A robot's camera head turns endlessly on this fixed, visible base, of which 100 are needed a year. Heights are from the top of the neck below, a 185.9 mm flange with four M6 threads on a 170 mm circle at 36° to either side of the cross axis: the head's spindle runs in two 40 × 68 × 15 mm ball bearings that start at 13 and 43 mm, with a 61 mm spacer collar between them and a 55 × 72 × 8 mm lip seal above, and the turning head, 123 mm across, begins at 70.5 mm. Gears reaching 55 mm off the axis turn below 9 mm, in a case that plugs in from underneath with a 122.85 mm spigot and takes four M4 screws on a 136 mm circle, at 45° to the cross axis; the head weighs 85 N with its centre 164 mm up, on slopes of 15°, in rain.

The load is light: 85 × sin 15° × (0.164 − 0.0355) = 2.8 N m about the middle of the bearings, which share it 30 mm apart. Alignment and weather matter more, so I turn the pedestal from 6061 bar and powder coat its outside. The bores, the threads and the face on the neck are masked, as the coat would spoil their fits.

A rib with a 62 mm bore separates the bearing seats. The upper outer ring rests on it; the lower one has 0.1 mm of play, so the two can't be forced against each other. The top ends at 69 mm, 1.5 mm under the turning head, and has the same 123 mm diameter.

Below, a 123 mm room takes the gears and centres their case. A skirt reaches 6 mm down over the neck's flange, so water drips off outside the joint. The 196 mm flange leaves the M6 heads free beside the 154 mm cone. Six pockets, 22 mm wide and 36 mm deep, remove metal from the thick cone; 3 mm stays between them and the bearing seats.

CAD program (CadQuery, mm):

```python
"""Pedestal. Heights are from the floor: the neck's top is at z = 498. x is the cross axis."""

import math
import cadquery as cq

PITCH = {2: 0.4, 3: 0.5, 4: 0.7, 5: 0.8, 6: 1.0, 8: 1.25}
CLEAR = {2: 2.4, 3: 3.4, 4: 4.5, 5: 5.5, 6: 6.6, 8: 9}
B6008 = (40, 68, 15)  # bore, outside, width
PAN_SEAL = (55, 72, 8)
LEAD_IN = 0.5
SEAT_FITS = {B6008: (0.01, 0.02)}
NECK_TOP = 498
NECK_FLANGE = 186
PEDESTAL_D, PEDESTAL_Z, PEDESTAL_FLANGE_Z, PEDESTAL_TOP = 196, 492, 506, 567
CONE_D, CONE_WAIST, COLLAR_D = 154, (142, 537), 123
PEDESTAL_PCD, PEDESTAL_ANGLE = 170, 36
PAN_BEARING_Z, GEAR_ROOM, GEAR_ROOM_Z, POCKETS = (511, 541), 123, 509, (6, 48, 22, 36)
CASE_PCD = 136
PAN_RIB_BORE = 62
PAN_RIB_PLAY = 0.1
TILT_Z = 662


def polar(radius, degrees):
    return radius * math.cos(math.radians(degrees)), radius * math.sin(math.radians(degrees))


def circle_of(radius, count, first=0):
    return [polar(radius, first + 360 * k / count) for k in range(count)]


def corners(width, height, x=0, y=0):
    return [(x + i * width / 2, y + j * height / 2) for i in (-1, 1) for j in (-1, 1)]


def section(*points):
    """The half section of a round piece from corners (diameter, z), or (diameter, z, chamfer)."""
    spots, path = [cq.Vector(p[0] / 2, p[1]) for p in points], []
    for k, (spot, point) in enumerate(zip(spots, points)):
        neighbours = spots[k - 1], spots[(k + 1) % len(spots)]
        path += [spot + (n - spot).normalized() * point[2] for n in neighbours] if len(point) > 2 else [spot]
    return cq.Workplane("XZ").polyline([(p.x, p.y) for p in path]).close()


def drilled(body, points, z, diameter, depth):
    """The body with blind holes going up from height z."""
    level = cq.Workplane("XY", origin=(0, 0, z))
    return body.copyWorkplane(level).pushPoints(points).circle(diameter / 2).cutBlind(depth)


def tapped(body, points, z, size, depth):
    """A blind metric thread at each point, with its deeper core hole."""
    body = drilled(body, points, z, size, depth)
    return drilled(body, points, z, size - PITCH[size], depth + 3 * PITCH[size])


def housing_bore(bearing):
    return bearing[1] - SEAT_FITS[bearing][1]


PEDESTAL_HOLES = corners(*polar(PEDESTAL_PCD, PEDESTAL_ANGLE))
CASE_HOLES = circle_of(CASE_PCD / 2, 4, 45)

bore, low, high, seal = housing_bore(B6008), PAN_BEARING_Z[0] + B6008[2] + PAN_RIB_PLAY, PAN_BEARING_Z[1], PEDESTAL_TOP - PAN_SEAL[2]
count, radius, size, depth = POCKETS
pedestal = section(
    (NECK_FLANGE, PEDESTAL_Z, LEAD_IN), (PEDESTAL_D, PEDESTAL_Z, 1), (PEDESTAL_D, PEDESTAL_FLANGE_Z, 2), (CONE_D, PEDESTAL_FLANGE_Z), CONE_WAIST, (COLLAR_D, PEDESTAL_TOP),
    (PAN_SEAL[1], PEDESTAL_TOP, LEAD_IN), (PAN_SEAL[1], seal), (bore, seal, LEAD_IN), (bore, high), (PAN_RIB_BORE, high), (PAN_RIB_BORE, low), (bore, low), (bore, GEAR_ROOM_Z, LEAD_IN),
    (GEAR_ROOM, GEAR_ROOM_Z), (GEAR_ROOM, NECK_TOP, LEAD_IN), (NECK_FLANGE, NECK_TOP),
).revolve(360, (0, 0, 0), (0, 1, 0))
pedestal = pedestal.edges("%CIRCLE").filter(lambda e: abs(e.radius() - CONE_WAIST[0] / 2) < 0.01).fillet(200)
pedestal = drilled(pedestal, PEDESTAL_HOLES, 0, CLEAR[6], TILT_Z)
pedestal = tapped(pedestal, CASE_HOLES, NECK_TOP, 4, 10)
pedestal = drilled(pedestal, circle_of(radius, count, 30), GEAR_ROOM_Z, size, depth)

result = pedestal
```
